- Second wheel of a servo's gear train, turning directly above the motor. Heights are from the underside of its teeth.
- Driven at 5.2:1 by a 10-tooth pinion, module 0.3, profile shift +0.4, 20°, at 9.3 mm centres, with teeth from −0.5 to 1.7 mm.
- Carries the next pinion on a knurled seat of 3.015 mm, between 3.7 and 6.3 mm.
- A fixed hood stands on its own axis: 7.2 mm across up to 1.4 mm, then a 4 mm boss up to 3.6 mm, whose top takes the thrust.
- Beside it, 9.3 mm away, a pinion of 7.4 mm diameter turns from 1.8 mm upward. Another wheel passes over at 6.9 mm.
- 0.12 N m at stall, both ways; greased.
- 40,000 a year.

The teeth must run low, beside the hood, while the pinion they drive sits above it. So the wheel is a cup: a toothed flange with a hollow hub over the hood.

The recess is 8 mm across, 0.4 mm clear of the hood all round, and 3.7 mm deep, which leaves 0.1 mm over the boss. The hub is 10 mm outside. Its wall is 1 mm, and it passes the neighbouring pinion with 9.3 − 5 − 3.7 = 0.6 mm. It ends at 6.3 mm, 0.6 mm under the wheel above, and its 2.6 mm roof holds the pinion.

The 52 teeth carry 0.12 N m / 7.8 mm = 15 N on a 1.3 mm face, which suits brass. Hub and bore are turned on the bar and the recess from the other side. The hub is well below the 14.6 mm root, so the hob passes freely.

The part in FreeCAD (millimetres):

```python
"""Second wheel. Its hollow hub sits over the hood and lifts the pinion to the third wheel."""

from math import acos, cos, pi, radians, sin, tan

import FreeCAD as App
import Part
from FreeCAD import Vector

FINE_LEAD_IN = 0.2
STAGES = [(0.3, 10, 51, 0.1), (0.3, 10, 52, -0.4), (0.4, 10, 36, -0.15), (0.5, 12, 32, 0)]
WHEELS = [(module, wheel, shift) for module, pinion, wheel, shift in STAGES]
BACKLASH = 0.02  # off each tooth
END_PLAY, GEAR_GAP = 0.1, 0.6  # at each thrust face; between gears that pass over one another, which is more than their floats together
FIRST_Z = 23.8
FIRST_L = 3.2
SECOND_Z, SECOND_FACE, SECOND_SEAT = 25.3, 1.3, 3
SECOND_HUB_D, SECOND_RECESS_D, SECOND_RECESS_L = 10, 8, 3.7
THIRD_Z = FIRST_Z + FIRST_L + END_PLAY
THIRD_PINION_FACE = 5.1
THIRD_WHEEL_Z = THIRD_Z + THIRD_PINION_FACE
SECOND_HUB_L = THIRD_WHEEL_Z - GEAR_GAP - SECOND_Z


def tip_d(gear):
    module, teeth, shift = gear
    return module * (teeth + 2 + 2 * shift)


def toothed(gear):
    """The outline of a 20 degree involute gear, with a tooth on +x."""
    module, teeth, shift = gear
    pressure = radians(20)
    pitch_r = module * teeth / 2
    base_r = pitch_r * cos(pressure)
    root_r, tip_r = tip_d(gear) / 2 - 2.25 * module, tip_d(gear) / 2
    thickness = module * (pi / 2 + 2 * shift * tan(pressure)) - BACKLASH

    def polar(r, angle):
        return Vector(r * cos(angle), r * sin(angle), 0)

    def flank(r, tooth, side):
        roll = acos(min(base_r / r, 1))
        angle = 2 * pi * tooth / teeth + side * (thickness / 2 / pitch_r + tan(pressure) - pressure - tan(roll) + roll)
        return polar(r, angle)

    def involute(points):
        curve = Part.BSplineCurve()
        curve.interpolate(points)
        return curve.toShape()

    start_r = max(root_r, base_r)
    radii = [start_r + (tip_r - start_r) * k / 4 for k in range(5)]
    edges = []
    for tooth in range(teeth):
        tip_middle = polar(tip_r, 2 * pi * tooth / teeth)
        root_middle = polar(root_r, 2 * pi * (tooth + 0.5) / teeth)
        if root_r < start_r:
            edges.append(Part.LineSegment(flank(root_r, tooth, -1), flank(start_r, tooth, -1)).toShape())
        edges.append(involute([flank(r, tooth, -1) for r in radii]))
        edges.append(Part.Arc(flank(tip_r, tooth, -1), tip_middle, flank(tip_r, tooth, 1)).toShape())
        edges.append(involute([flank(r, tooth, 1) for r in reversed(radii)]))
        if root_r < start_r:
            edges.append(Part.LineSegment(flank(start_r, tooth, 1), flank(root_r, tooth, 1)).toShape())
        edges.append(Part.Arc(flank(root_r, tooth, 1), root_middle, flank(root_r, tooth + 1, -1)).toShape())
    return Part.Face(Part.Wire(edges))


wheel = toothed(WHEELS[1]).extrude(Vector(0, 0, SECOND_FACE))
hub = Part.makeCylinder(SECOND_HUB_D / 2, SECOND_HUB_L - SECOND_FACE, Vector(0, 0, SECOND_FACE))
wheel = wheel.fuse(hub).removeSplitter()
wheel = wheel.cut(Part.makeCylinder(SECOND_RECESS_D / 2, SECOND_RECESS_L))

# The bore, with a lead-in at its mouth.
wheel = wheel.cut(Part.makeCylinder(SECOND_SEAT / 2, SECOND_HUB_L))
lead_in = Part.makeCone(
    SECOND_SEAT / 2,
    SECOND_SEAT / 2 + FINE_LEAD_IN,
    FINE_LEAD_IN,
    Vector(0, 0, SECOND_HUB_L - FINE_LEAD_IN),
)
wheel = wheel.cut(lead_in)

result = wheel.removeSplitter()
Part.show(result)
```
